A flight controller board sits on soft dampers under a drone's canopy. It needs a cover against fingers, dust and draughts, which disturb its barometer.
- Board: 60 x 60 mm, with M3 screws on a 51 mm square. They pass through the cover and clamp it to the board.
- Parts on the board stand up to 7 mm high, but not round the screws.
- Plugs enter at the front and rear edges, within 17 mm of the middle, and need 5 mm of height.
- A USB plug enters in the middle of one side edge, within 5 mm of its centre, and needs 4 mm.
- The canopy's ceiling is 17 mm above the board and must never be touched while the board floats.
- Keep it light, because the dampers are tuned to the floating mass.
- 3,000 a year.

Clamping and covering pull in different directions: the screws want a low, flat seat and the parts want height. So the cover is a hood on a flange. The 1.3 mm flange covers the whole 60 mm square and lies on the board under the screw heads. The hood rises to 9 mm and steps inward in a round bay at each screw, which leaves room for head and key. Inside it clears 7.7 mm, and 8 mm remain to the canopy.

I mould it in ABS with walls of 1.3 mm throughout, which keeps it light and lets it cool evenly. The walls lean 3°, and inner corners are rounded 0.7 mm, the outer ones by one wall more.

Front and rear get the same opening, 36 mm wide and 6 mm high. The USB side gets one of 12 by 5 mm. All three run down to the board, so the cover drops on over plugged leads. The openings do let some air in, so the barometer needs checking under running rotors.

The model, in CadQuery:

```python
"""Controller cover."""

import math
import cadquery as cq

SHUT_DRAFT = 3
M3_CLEAR = 3.4
PILOT_BOARD = 60
PILOT_PITCH = 51
COVER_H = 9


def rounded_outline(corners):
    """A closed outline through (x, y, radius)."""
    points = [c[:2] for c in corners]
    outline = cq.Sketch().polygon(points + points[:1])
    for x, y, radius in corners:
        if radius:
            outline = outline.reset().vertices(cq.selectors.NearestToPointSelector((x, y, 0))).fillet(radius)
    return outline.reset()


def symmetric(half):
    return half + [(-x, y, r) for x, y, r in half[::-1] if x]


PILOT_SCREWS = [(x * PILOT_PITCH / 2, y * PILOT_PITCH / 2) for x in (1, -1) for y in (1, -1)]


def board_corners(width, length, radius=3):
    return symmetric([(width / 2, -length / 2, radius), (width / 2, length / 2, radius)])


COVER_WALL, COVER_RIM, COVER_CORNER, COVER_BAY = 1.3, 1, 3, 3.6  # the flange round the hood; radii of the hood's corners and of its bays round the screws
COVER_FILLET = 0.7  # inside corners; outside they have one wall more
COVER_NOTCH, USB_NOTCH = (18, 6), (6, 5)  # half width and height


def cover_hood(wall=0.0):
    """The raised middle, with a bay at each screw; with wall, the room inside it."""
    edge, near = PILOT_BOARD / 2 - COVER_RIM - wall, PILOT_PITCH / 2 - COVER_BAY - wall
    corner = [(edge, near, COVER_CORNER - wall), (near, near, COVER_BAY + wall), (near, edge, COVER_CORNER - wall)]
    outline = rounded_outline(symmetric([(x, -y, r) for x, y, r in corner[::-1]] + corner))
    return (
        cq.Workplane("XY")
        .placeSketch(outline)
        .extrude(COVER_H - wall, taper=SHUT_DRAFT)
        .faces(">Z")
        .edges()
        .fillet(COVER_FILLET + COVER_WALL - wall)
    )


def cover_envelope():
    cover = (
        cq.Workplane("XY")
        .placeSketch(rounded_outline(board_corners(PILOT_BOARD, PILOT_BOARD)))
        .extrude(COVER_WALL, taper=SHUT_DRAFT)
        .union(cover_hood())
    )
    flange = cover.faces("|Z").faces(">Z[1]").val()
    return cover.newObject(flange.innerWires()[0].Edges()).fillet(COVER_FILLET)


def cover_notch(half, high):
    return rounded_outline(symmetric([(half, 0, 0), (half - high * math.tan(math.radians(SHUT_DRAFT)), high, COVER_FILLET)]))


result = (
    cover_envelope()
    .cut(cover_hood(COVER_WALL))
    .cut(cq.Workplane("XZ").placeSketch(cover_notch(*COVER_NOTCH)).extrude(PILOT_BOARD, both=True))
    .cut(cq.Workplane("YZ").placeSketch(cover_notch(*USB_NOTCH)).extrude(PILOT_BOARD))
    .cut(cq.Workplane("XY").pushPoints(PILOT_SCREWS).circle(M3_CLEAR / 2).extrude(COVER_H, both=True))
)
```
